- A pool robot's hull must empty itself when it is lifted out, yet draw no water through its floor while the pump runs. This part does that at each of two drains.
- Each drain is four slots, 26 x 8 mm, side by side at a pitch of 12 mm, in a flat floor.
- Datum: the line through two pilot holes for 3.5 mm screws, 40 mm apart and centred on the drain. The slots run from 12 to 38 mm behind it.
- The floor ends at least 49 mm behind the line. The ground is 24 mm below the floor.
- Suction inside the hull: 0.05 bar.
- Chlorinated water.
- 40,000 a year.

The pump itself can work this valve. A flexible sheet under the floor is pressed shut from outside while there is suction, and the water's own weight pushes it open when the robot comes out. No hinge or spring is needed.

Over the four slots 0.05 bar gives about 4 N, and the sheet only has to bridge 8 mm between the bars. EPDM 2 mm thick does that and stands chlorine.

It measures 52 x 58 mm and laps the slots by 6 mm at the free end and 7 mm at the sides. Two 4 mm holes take the screws, with 6 mm of rubber in front of them. The 44 mm behind their centres is free to bend down. It is a flat shape with round corners, so a steel-rule die cuts it from sheet, holes included, and no mould is needed.

The model, in OpenSCAD:

```openscad
// Drain flap.

$fn = 96;

DRAIN_PITCH = 40;
DRAIN_FLAP = [[-44, -29], [8, 29]];  // low and high corner
DRAIN_R = 5;
DRAIN_T = 2;
HOLE_R = 2;
eps = 0.01;

module oblong(low, high, r) {
    translate(low)
        offset(r) offset(delta = -r)
            square(high - low);
}

difference() {
    linear_extrude(DRAIN_T)
        oblong(DRAIN_FLAP[0], DRAIN_FLAP[1], DRAIN_R);

    for (y = [-DRAIN_PITCH / 2, DRAIN_PITCH / 2])
        translate([0, y, -eps])
            cylinder(r = HOLE_R, h = DRAIN_T + 2 * eps);
}
```
